Between the motor's pinion and the toothed sector of an exoskeleton's hip, one wheel must carry the drive across. It turns on a fixed, hardened 10 mm pin. The pinion has 18 teeth and its axis lies 32.5 mm to one side; the sector has 70 teeth and its axis lies 65 mm to the other. Both are of module 1.25 with 20° pressure angle and are about 8 mm wide, starting 1 mm above the frame. A lid closes the space 9.6 mm above the frame, with a well round the pin, 21 mm wide, that reaches up to 12.2 mm. At the peak each mesh carries 937 N, and the wheel turns at about 100 rpm in grease. 1,000 are needed a year.

The two centre distances leave only one answer for the teeth: 34 of module 1.25. Each tooth is bent one way by the pinion and the other way by the sector. At 937 N on an 8 mm face the root sees about 250 MPa, alternating, so I hob the wheel from 16MnCr5 and case-harden it.

Both tooth forces push the same way on the pin, 1.9 kN in all. A caged needle bearing 10 × 14 × 10 takes that within its 5.3 kN static rating. It is longer than the teeth, so a 19 mm hub stands 2 mm above them, in the lid's well. With a 1 mm shim at each end the wheel floats by 0.2 mm.

The bore is ground after hardening for the bearing's press fit. A recess 5 mm deep and six 6 mm holes lighten the web. Case-hardened teeth that are bent both ways endure about 300 MPa, so the rim under them mustn't add much to the 250 MPa at the root. A recess out to 36 mm diameter would leave a rim of 1.7 mm. That is only 0.6 of the teeth's height of 2.8 mm, and the usual rim factor, 1.6 ln(2.242 / 0.6) = 2.1, would raise the stress to about 525 MPa, too much for the peak. So the recess ends at 32 mm, and the holes lie within it, on a radius of 12.75 mm. The rim is then 3.7 mm, 1.3 times the teeth's height; from 1.2 times on, it doesn't raise the stress, which stays at about 250 MPa. The stress at the root is still to be tested.

The model, in build123d:

```python
"""Idler. z = 0 is its lower face, 1 mm above the frame; the hub points up, into the lid's well."""

from math import acos, cos, degrees, pi, radians, sin, tan
from build123d import *

DRAFT = 1
LEAD = 0.4  # lead-in chamfer
TIGHT = 0.02  # the bearing's N7 seat is this much under size
SPUR_MODULE = 1.25
IDLER_TEETH = 34
BACKLASH = 0.06  # of each wheel, in modules
GEAR_W = 8
IDLER_HOLES = (6, 12.75, 6)  # how many, on what radius, diameter
IDLER_RECESS = (19, 32, 5)  # from and to what diameter, deep; the rim outside it is 1.3 times as thick as the teeth are high
IDLER_NEEDLES = (10, 14, 10)


def polar(r, angles, x=0):
    return [(x + r * cos(radians(a)), r * sin(radians(a))) for a in angles]


def around(count):
    return [360 * k / count for k in range(count)]


def area_of(points):
    return sum(a[0] * b[1] - a[1] * b[0] for a, b in zip(points, points[1:] + points[:1])) / 2


def rounded(points, closed=True):
    """Lines and arcs through the corners (x, y) or (x, y, radius)."""
    spots, runs = [Vector(p[0], p[1]) for p in points], []
    for k, p in enumerate(points):
        here = spots[k]
        if len(p) < 3 or not p[2]:
            runs.append([here])
            continue
        u, v = (spots[k - 1] - here).normalized(), (spots[(k + 1) % len(spots)] - here).normalized()
        half = acos(u.dot(v)) / 2
        runs.append([here + u * (p[2] / tan(half)), here + (u + v).normalized() * (p[2] / sin(half) - p[2]), here + v * (p[2] / tan(half))])
    edges = []
    for k, run in enumerate(runs):
        if len(run) == 3:
            edges.append(Edge.make_three_point_arc(*run))
        following = runs[(k + 1) % len(runs)][0]
        if (closed or k + 1 < len(runs)) and (following - run[-1]).length > 1e-6:
            edges.append(Edge.make_line(run[-1], following))
    return Wire(edges)


def sketch(points, z=0, plane=Plane.XY):
    return plane.offset(z) * Face(rounded(points if area_of(points) > 0 else points[::-1]))


def peg(spot, d0, z0, z1, d1=None, plane=Plane.XY):
    """A cylinder or cone from d0 at z0 to d1 at z1."""
    base = Plane(plane.from_local_coords((spot[0], spot[1], z0)), plane.x_dir, plane.z_dir * (1 if z1 > z0 else -1))
    return Solid.make_cylinder(d0 / 2, abs(z1 - z0), base) if d1 is None else Solid.make_cone(d0 / 2, d1 / 2, abs(z1 - z0), base)


def drafted(d, height, draft=DRAFT):
    return d - 2 * abs(height) * tan(radians(draft))


def posts(spots, d, z0, z1, draft=0, plane=Plane.XY, mode=Mode.ADD):
    add([peg(p, d, z0, z1, drafted(d, z1 - z0, draft) if draft else None, plane) for p in spots], mode=mode)


def holes(spots, d, z0, z1, draft=0, plane=Plane.XY):
    posts(spots, d, z0, z1, draft, plane, Mode.SUBTRACT)


def sinks(spots, d, z, way, depth=None, plane=Plane.XY):
    """90 degree countersinks, d wide in the face at z, going into it the way given."""
    depth = depth or d / 2 - 0.5
    add([peg(p, d, z, z + way * depth, d - 2 * depth, plane) for p in spots], mode=Mode.SUBTRACT)


def seats(spots, d, z0, z1, plane=Plane.XY):
    """Bored or reamed holes, with a lead-in at z0."""
    holes(spots, d, z0, z1, plane=plane)
    sinks(spots, d + 2 * LEAD, z0, 1 if z1 > z0 else -1, 2 * LEAD, plane)


def chamfered(profile):
    """Radius and z of a turned outline, given as diameter, z and chamfer."""
    spots, out = [Vector(p[0] / 2, p[1]) for p in profile], []
    for k, p in enumerate(profile):
        near = (spots[k - 1], spots[(k + 1) % len(spots)]) if len(p) > 2 else ()
        out += [spots[k] + (q - spots[k]).normalized() * p[2] for q in near] or [spots[k]]
    return [(v.X, v.Y) for v in out]


def turn(profile, mode=Mode.ADD):
    revolve(sketch(chamfered(profile), plane=Plane.XZ), Axis.Z, mode=mode)


def ring(bore, d, z0, z1, inner=0, outer=0):
    """The profile of a ring or disc, with chamfers on its bore and rim."""
    return [(a, z, c) if c else (a, z) for a, z, c in ((bore, z1, inner), (d, z1, outer), (d, z0, outer), (bore, z0, inner))]


def gear(module, teeth, addendum=1, dedendum=1.25, backlash=BACKLASH):
    """A 20 degree involute wheel, with a tooth on +x."""
    pitch = module * teeth / 2
    base, tip, root = pitch * cos(radians(20)), pitch + addendum * module, pitch - dedendum * module
    involute = lambda r: tan(acos(base / r)) - acos(base / r)
    half = lambda r: degrees((pi / 2 - backlash) / teeth + involute(pitch) - involute(max(r, base)))
    spot = lambda r, a: Vector(*polar(r, [a])[0])
    foot, edges = max(root, base), []
    for a in around(teeth):
        for side in (-1, 1):
            edges.append(Edge.make_three_point_arc(*[spot(r, a + side * half(r)) for r in (foot, (foot + tip) / 2, tip)]))
            if foot > root:
                edges.append(Edge.make_line(spot(root, a + side * half(root)), spot(foot, a + side * half(root))))
        edges.append(Edge.make_three_point_arc(*[spot(tip, a + k * half(tip)) for k in (-1, 0, 1)]))
        edges.append(Edge.make_three_point_arc(spot(root, a + half(root)), spot(root, a + 180 / teeth), spot(root, a + 360 / teeth - half(root))))
    face = Face(Wire(edges))
    return face if face.normal_at().Z > 0 else -face


count, radius, d = IDLER_HOLES
with BuildPart() as idler:
    extrude(gear(SPUR_MODULE, IDLER_TEETH), GEAR_W, dir=(0, 0, 1))
    posts([(0, 0)], IDLER_RECESS[0], GEAR_W, IDLER_NEEDLES[2])
    seats([(0, 0)], IDLER_NEEDLES[1] - TIGHT, IDLER_NEEDLES[2], 0)
    holes(polar(radius, around(count)), d, 0, GEAR_W)
    turn(ring(*IDLER_RECESS[:2], GEAR_W - IDLER_RECESS[2], GEAR_W), Mode.SUBTRACT)

result = idler.part
```
